Four motor drivers on a mower's main board make about 6 W together, by estimate, inside a sealed body without a fan, and this part has to spread that heat into the enclosed air. It hangs under the board against a 1 mm thermal pad; from the board's centre the drivers sit at (±22, ±17) mm, and M3 screws come down through the board at (±42, 0), reaching 5.4 mm below the pad. Posts and the battery bay leave a room of 106 x 54 mm and 21 mm below the pad. We need 30,000 a year.

Since the air inside barely moves, I want surface more than mass. A base of 96 x 44 mm covers all four drivers, and 5 mm of thickness carries heat sideways and gives the M3 threads their depth. Six fins, 2 mm thick and 12 mm tall, hang from it at 7 mm pitch. The pitch is doubled in the middle: the 12 mm gap there lets both holes be drilled and tapped between fins, and the screw tips end in free air.

Fins and base expose about 0.019 m². The base shuts the channels from above, so warm air can't rise out of them, and I count on only 5 W/m²K: 6 W warms the part by 6 / (5 x 0.019) = 63 K above the air inside, an estimate to be tested. With 50 °C inside, the part would reach 113 °C and the drivers more, so that test, in the closed body with all four motors loaded, comes before the extrusion die is ordered.

The section is constant, so an extrusion of 6063-T6 sawn to length gives the whole shape. Only the two tapped holes remain to be made. At 17 mm high it keeps 4 mm off the bay below.

The part in CadQuery (millimetres):

```python
"""Heat sink."""

import cadquery as cq

SINK_HOLES = [(-42, 0), (42, 0)]
SINK = (96, 44, 17)
SINK_BASE = 5


def sink_profile():
    """The main heat sink's section (y, z): a base under the board, fins down."""
    _, width, height = SINK
    fins = [c for y in (-21, -14, -7, 7, 14, 21) for c in ((y - 1, -SINK_BASE), (y - 1, -height), (y + 1, -height), (y + 1, -SINK_BASE))]
    return [(-width / 2, 0), *fins[1:-1], (width / 2, 0)]


sink = (
    cq.Workplane("YZ")
    .polyline(sink_profile())
    .close()
    .extrude(SINK[0] / 2, both=True)
    .edges("|X")
    .fillet(0.5)
    .faces(">Z")
    .workplane(origin=(0, 0, 0))
    .pushPoints(SINK_HOLES)
    .hole(3)
)

result = sink
```
